- Bottom of a lift-out debris basket in a pool robot. Water and dirt enter through it; it swings down 90 degrees to drop the dirt, by hand.
- Datum: centre of the inlet, top of the collar it stands on; y forward, z up.
- Collar: opening 150 x 25, outside 154.4 x 29.4.
- Hull floor round the collar: z -17, flat from y -57 forward.
- Basket: lower edge at z 2.5, 206.9 x 136.9 outside, walls 2.5 thick.
- Hinge: two 4 mm pins in the basket's ears at y -69.5, z 6.7, reaching from x 99 to 107 each side.
- Front wall: a slot 8.8 wide, from z 16.5 to 20.1.
- Inlet flap: rubber sheet 1.5 thick, with 3.2 mm holes at x 0, ±32 and ±64, y -13. It must stop dirt from falling back.
- Load: 1 kg of wet debris, 10 N.
- Pressure: when the filter clogs, the water in the basket presses down on the plate with up to 4 kPa; then the robot's bypass valves open.
- Chlorinated water. 40,000 a year.

Dirt must come in from below and stay in, so the inlet rises as a chimney to z 46, with the flap on top. Debris settles round it instead of on it. The flap is buttoned over five T-heads moulded on the chimney's rear edge, so it needs no other parts.

PP bends often without cracking, which the catch relies on. The catch is an arm 24 mm wide and about 1.6 mm thick, with a barb that reaches 0.85 mm into the front wall's slot. Opening it strains the arm about 1%. Hinge and catch share the load, so the catch holds 5 N. Its upper end leans outward for a fingertip.

The plate is 2.5 mm thick and lies under the basket's edge. Below it, a 7 mm skirt flares by 5 degrees and finds the collar when the basket is dropped in; seated, it has 0.6 mm of play a side. Two ears with 4.25 mm holes turn on the pins outside the basket's walls.

Held by the collar alone, the plate would be too limp for a clogged filter. 4 kPa on the 22,000 mm² round the chimney is 88 N, and the plate reaches 53.4 mm forward of the chimney. With 1300 MPa for PP, its front edge would sag 0.004 x 53.4^4 / (8 x 1300 x 2.5^3 / 12) = 2.4 mm where nothing holds it. The catch would hold only the middle, with up to 17 N, or 2.4 MPa on its barb, which PP bears; toward the corners a gap could open, and dirt would slip past the filter. The rear edge would be as limp between its pins, and both edges would sag further because the chimney's long walls tilt with the plate. Ribs would not stop that, since the inlet breaks them. So the plate has twelve feet underneath, 10 mm wide along x and 2 mm thick, at x ±20, ±60 and ±90, y ±50, reaching down to z -16.8. They meet the hull's floor after 0.2 mm; the edge, 18.4 mm further out, is then down by 0.2 / 0.55 = 0.4 mm, as a cantilever bends. Between feet 40 mm apart the plate sags 5 x 0.004 x 40^4 / (384 x 1300 x 2.5^3 / 12) = 0.08 mm, and beyond them 0.004 x 18.4^4 / (8 x 1300 x 2.5^3 / 12) = 0.03 mm, so the gap stays at about 0.5 mm, and the catch holds less than those 17 N.

The model, in CadQuery:

```python
"""Basket floor. Hinged at the rear, with a catch at the front; the inlet flap is buttoned over five T-heads.
Here z is 36 more than in the brief: the collar's top lies at COLLAR_Z."""

import math
import cadquery as cq

WALL = 2.5
DRAFT = 1.0
RIB_DRAFT = 0.6
INTAKE = (150, 25)
COLLAR_Z = 36
KNOBS = [-64, -32, 0, 32, 64]
LINER_Z = 246
GASKET_THICKNESS = 6
GASKET_SQUEEZE = 2
BASKET, BASKET_TOP, BASKET_BOTTOM = (214, 144), LINER_Z - GASKET_THICKNESS + GASKET_SQUEEZE, COLLAR_Z + WALL
CHIMNEY_Z = 82
FLOOR_EAR = 4.2
CATCH_Z = BASKET_BOTTOM + 14
CATCH_TOP = BASKET_BOTTOM + 26
CATCH_WIDTH = 24
CATCH_BARB = 8
FLAP_STUDS = [(x, -INTAKE[1] / 2 - 0.5) for x in KNOBS]
STUD = 2.2
FLAP_THICKNESS = 1.5


def lean(height, angle=DRAFT):
    return abs(height) * math.tan(math.radians(angle))


def slab(width, length, radius, z0, z1, at=(0, 0), draft=DRAFT):
    """A rounded block that has its sizes at z0 and narrows toward z1."""
    profile = cq.Sketch().rect(width, length)
    if radius:
        profile = profile.vertices().fillet(radius).reset()
    seat = cq.Plane(origin=(at[0], at[1], z0), xDir=(1, 0, 0), normal=(0, 0, z1 - z0))
    return cq.Workplane(seat).placeSketch(profile).extrude(abs(z1 - z0), taper=draft)


FOOT_X, FOOT_Y = [size / 2 - lean(BASKET_TOP - BASKET_BOTTOM) for size in BASKET]
FLOOR_PIN = (-FOOT_Y - 1, BASKET_BOTTOM + FLOOR_EAR)  # behind the rear wall, so that the floor swings clear
CATCH_Y = FOOT_Y + 0.4

z, y, barb, t = BASKET_BOTTOM, CATCH_Y, CATCH_Z + 0.2, FLAP_THICKNESS

floor = (
    slab(2 * FOOT_X + 7, 2 * FOOT_Y, 5, COLLAR_Z, z)
    .union(slab(CATCH_WIDTH + 12, 12, 2, COLLAR_Z, z, (0, y - 4.4), 0))
    .union(slab(170, 1.8, 0, z, z + 3, (0, FOOT_Y - WALL - 1.2)))
    .union(slab(INTAKE[0] + 5, INTAKE[1] + 5, 5, z, CHIMNEY_Z))
)

collar = slab(INTAKE[0] + 10, INTAKE[1] + 10, 7.5, COLLAR_Z, COLLAR_Z - 7).cut(
    slab(INTAKE[0] + 5.6, INTAKE[1] + 5.6, 5.3, COLLAR_Z, COLLAR_Z - 7, draft=-5)
)
floor = floor.union(collar)

for side in (1, -1):
    floor = floor.union(
        slab(2.8, 16, 0, COLLAR_Z, FLOOR_PIN[1] + FLOOR_EAR, (side * (FOOT_X + 2), FLOOR_PIN[0] + 4), RIB_DRAFT)
    )

# feet, 0.2 above the hull's floor, carry the plate when the filter is clogged
for x in (-90, -60, -20, 20, 60, 90):
    for v in (50, -50):
        floor = floor.union(slab(10, 2, 0, COLLAR_Z, COLLAR_Z - 16.8, (x, v), RIB_DRAFT))

arm = (
    cq.Workplane("YZ")
    .polyline([(y, z), (y + 1.6, z), (y + 1.8, barb + 3), (y + 6.4, CATCH_TOP), (y + 4.6, CATCH_TOP), (y + 0.15, barb + 3)])
    .close()
    .extrude(CATCH_WIDTH, both=True)
    .intersect(slab(CATCH_WIDTH, 30, 0, z, CATCH_TOP + 1, (0, y), RIB_DRAFT))
)
catch = (
    cq.Workplane("YZ")
    .polyline([(y + 1, barb), (y + 1, barb + 2.9), (y + 0.15, barb + 2.9), (y - 1, barb + 0.6), (y - 1, barb)])
    .close()
    .extrude(CATCH_BARB / 2, both=True)
)
floor = floor.union(arm).union(catch)

half = [(STUD / 2, 0), (STUD / 2, t + 0.1), (3.3, t + 0.1), (3.3, t + 0.8), (1.5, t + 1.8)]
stud = (
    cq.Workplane("XZ")
    .polyline(half + [(-a, b) for a, b in half[::-1]])
    .close()
    .extrude(STUD / 2, both=True)
)
for at in FLAP_STUDS:
    floor = floor.union(stud.translate((at[0], at[1], CHIMNEY_Z)))

inlet = slab(INTAKE[0] - 1, INTAKE[1] - 1, 2, COLLAR_Z, CHIMNEY_Z)
slot = cq.Workplane("XY", origin=(0, y - 1.1, COLLAR_Z)).rect(CATCH_BARB, 2.2).extrude(z - COLLAR_Z)
pin = cq.Workplane("YZ").center(*FLOOR_PIN).circle(4.25 / 2).extrude(120, both=True)

result = floor.cut(inlet).cut(slot).cut(pin)
```
